We need the wheel-side half of a small gearbox. Measure from the output axis at the gearbox's inner face, with y up and z toward the wheel.

It meets the other half at z 6.8, on an outline 20 mm wide, round below with radius 10 about y 0.5, flat on top at y 27. A 1.4 mm peg comes across at (-7.9, 7.8), 1.6 mm long. Two 2 mm tapping screws at (±6.3, 23.2) enter bosses that end at z 11; their heads are 3.8 wide and 1.65 high and may not stand out.

A 3 mm shaft passes through at the axis and carries a wheel at z 21.2, with up to 4 N on it. Pins of 1.5 mm end at z 13.35 at (-3.95, 17.0) and (1.2, 9.93). The gears on pins and shaft reach z 12.2, 12.2 and 10.8 in that order, and need 0.1 mm of end play. The wheel's hub begins at z 14.3. Yearly need: 40,000.

The wheel overhangs, so the shaft bearing in this half carries more than the wheel's own 4 N. I mould it in acetal as a cup with 1.2 mm walls and let the shaft run in the plastic.

A 1.2 mm wall would be a short bearing. A boss inside and a 0.3 mm pad outside stretch the bore from z 10.9 to 14.0, and the pad still clears the hub by 0.3 mm. The bore has 0.08 mm of play.

Both pin holes are blind, with pads outside that leave 0.55 mm of material over the pins' ends. The bosses round the pins end at z 12.3 and the shaft's at 10.9, which gives each gear its 0.1 mm of play.

The screw heads sit in recesses from z 12.05, so they finish flush at 13.7. A bored post takes the peg, which together with the snug pins sets the two halves' bores in line. Everything faces along the pull, so the mould needs no side core.

The model, in CadQuery:

```python
"""Outer shell."""

import math
import cadquery as cq

DRAFT = 1.0
FINE_DRAFT = 0.5
BOX_W, BOX_L, BOX_T, BOX_WALL, SEAM = 20.0, 36.5, 13.7, 1.2, 6.8
BOX_ARC_Y = 0.5
BOX_TOP = BOX_ARC_Y - BOX_W / 2 + BOX_L
PAD_H = 0.3
COVER_H = 11.5
MOTOR_Y = BOX_TOP - COVER_H / 2
SHAFT_D = 3.0
SHAFT_OUT = 9.7
SHAFT_END = BOX_T + SHAFT_OUT
SCREWS = [(6.3, 23.2), (-6.3, 23.2)]
SCREW_D = 2.0
SCREW_SEAT = 12.05
SCREW_BOSS_Z = 11.0
PEG, PEG_D, PEG_MARK = (-7.9, 7.8), 1.4, (2.0, 0.1)
RUN, LEAD_IN = 0.08, 0.3  # running play on the diameter, chamfer of a bore
PIN_PRESS = 0.015
STAGES = [(9, 20), (9, 26), (10, 30), (13, 27), (10, 30)]  # pinion and wheel from motor to output, 120:1
MODULES = (0.4, 0.5, 0.5, 0.5, 0.5)
PIN_D = 1.5
PIN_END = 13.35
SECOND_PIN_X = 1.2
FIRST_GEAR_Z = ((9.5, 10.6), (10.6, 12.2))
SECOND_GEAR_Z = ((11.0, 12.0), (9.3, 11.0))
THIRD_GEAR_Z = ((9.5, 10.6), (7.1, 9.5))
END_PLAY = 0.1  # at each face of a stack
THRUST_H = 0.2


def polar(r, degrees):
    return r * math.cos(math.radians(degrees)), r * math.sin(math.radians(degrees))


def centre_distance(stage):
    return MODULES[stage] * sum(STAGES[stage]) / 2


def bearing(a, b):
    return math.degrees(math.atan2(b[1] - a[1], b[0] - a[0]))


OUTPUT, MOTOR = (0.0, 0.0), (0.0, MOTOR_Y)
SECOND_PIN = (SECOND_PIN_X, math.sqrt(centre_distance(4) ** 2 - SECOND_PIN_X**2))
PIN_SPAN = math.dist(MOTOR, SECOND_PIN)
PIN_SWING = math.degrees(math.acos((centre_distance(0) ** 2 + PIN_SPAN**2 - centre_distance(1) ** 2) / (2 * centre_distance(0) * PIN_SPAN)))
FIRST_PIN = tuple(m + d for m, d in zip(MOTOR, polar(centre_distance(0), bearing(MOTOR, SECOND_PIN) - PIN_SWING)))


def discs(radius, z0, z1, *places):
    """Straight cylinders from height z0 to z1."""
    return cq.Workplane("XY", origin=(0, 0, z0)).pushPoints(places).circle(radius).extrude(z1 - z0)


def drafted_boss(radius, place, z0, z1, angle=DRAFT):
    """A round boss hanging from height z0 down to z1; its wall leans in by the angle on the way."""
    height = z0 - z1
    tip = radius - height * math.tan(math.radians(angle))
    return cq.Workplane(obj=cq.Solid.makeCone(radius, tip, height, cq.Vector(*place, z0), cq.Vector(0, 0, -1)))


def lead_in(diameter, place, z, size=LEAD_IN):
    """The chamfer at the mouth of a bore that runs from height z up."""
    return cq.Workplane(
        obj=cq.Solid.makeCone(diameter / 2 + size, diameter / 2 - size, 2 * size, cq.Vector(*place, z), cq.Vector(0, 0, 1))
    )


def box_body(inset, top):
    """The box outline, drawn in by the inset, from the seam up to the given height."""
    half, radius = BOX_W / 2 - inset, 0.4
    end = BOX_TOP - inset
    return (
        cq.Workplane("XY", origin=(0, 0, SEAM))
        .moveTo(-half, BOX_ARC_Y)
        .threePointArc((0, BOX_ARC_Y - half), (half, BOX_ARC_Y))
        .lineTo(half, end - radius)
        .tangentArcPoint((-radius, radius))
        .lineTo(-half + radius, end)
        .tangentArcPoint((-radius, -radius))
        .close()
        .extrude(top - SEAM, taper=FINE_DRAFT)
    )


def screw_corner(ceiling):
    """The boss of the screw at +x, run into the side and end walls."""
    (x, y), r = SCREWS[0], 3.3
    side, end = BOX_W / 2 - BOX_WALL / 2, BOX_TOP - BOX_WALL / 2
    dx, dy = polar(r, 225)
    return (
        cq.Workplane("XY", origin=(0, 0, SCREW_BOSS_Z))
        .moveTo(x - r, end)
        .lineTo(x - r, y)
        .threePointArc((x + dx, y + dy), (x, y - r))
        .lineTo(side, y - r)
        .lineTo(side, end)
        .close()
        .extrude(ceiling - SCREW_BOSS_Z)
    )


def make_outer_shell():
    """The half of the gearbox toward the wheel."""
    ceiling, first_seat = BOX_T - BOX_WALL, FIRST_GEAR_Z[1][1] + END_PLAY
    second_seat, third_seat = (wheel[1] + THRUST_H + END_PLAY for wheel, pinion in (SECOND_GEAR_Z, THIRD_GEAR_Z))
    corner = screw_corner(ceiling)
    return (
        box_body(0.03, BOX_T)
        .cut(box_body(BOX_WALL, ceiling))
        .union(corner)
        .union(corner.mirror("YZ"))
        .union(drafted_boss(2.4, OUTPUT, ceiling, third_seat))
        .union(discs(1.75, first_seat, ceiling, FIRST_PIN))
        .union(discs(1.8, second_seat, ceiling, SECOND_PIN))
        .union(drafted_boss(1.65, PEG, ceiling, SEAM, FINE_DRAFT))
        .union(discs(2.35, BOX_T, BOX_T + PAD_H, OUTPUT))
        .union(discs(1.5, BOX_T, BOX_T + PAD_H, FIRST_PIN, SECOND_PIN))
        .cut(discs((SHAFT_D + RUN) / 2, SEAM, SHAFT_END, OUTPUT))
        .cut(discs((PIN_D - PIN_PRESS) / 2, SEAM, PIN_END + END_PLAY, FIRST_PIN, SECOND_PIN))
        .cut(discs((PEG_D + RUN) / 2, SEAM, SEAM + 3, PEG))
        .cut(discs(SCREW_D / 2 + 0.1, SEAM, BOX_T, *SCREWS))
        .cut(discs(SCREW_D + 0.05, SCREW_SEAT, BOX_T, *SCREWS))
        .cut(discs(PEG_MARK[0] / 2, BOX_T - PEG_MARK[1], BOX_T, PEG))
        .cut(lead_in(SHAFT_D, OUTPUT, third_seat))
        .cut(lead_in(PIN_D, FIRST_PIN, first_seat, LEAD_IN / 2))
        .cut(lead_in(PIN_D, SECOND_PIN, second_seat, LEAD_IN / 2))
    )


result = make_outer_shell()
```
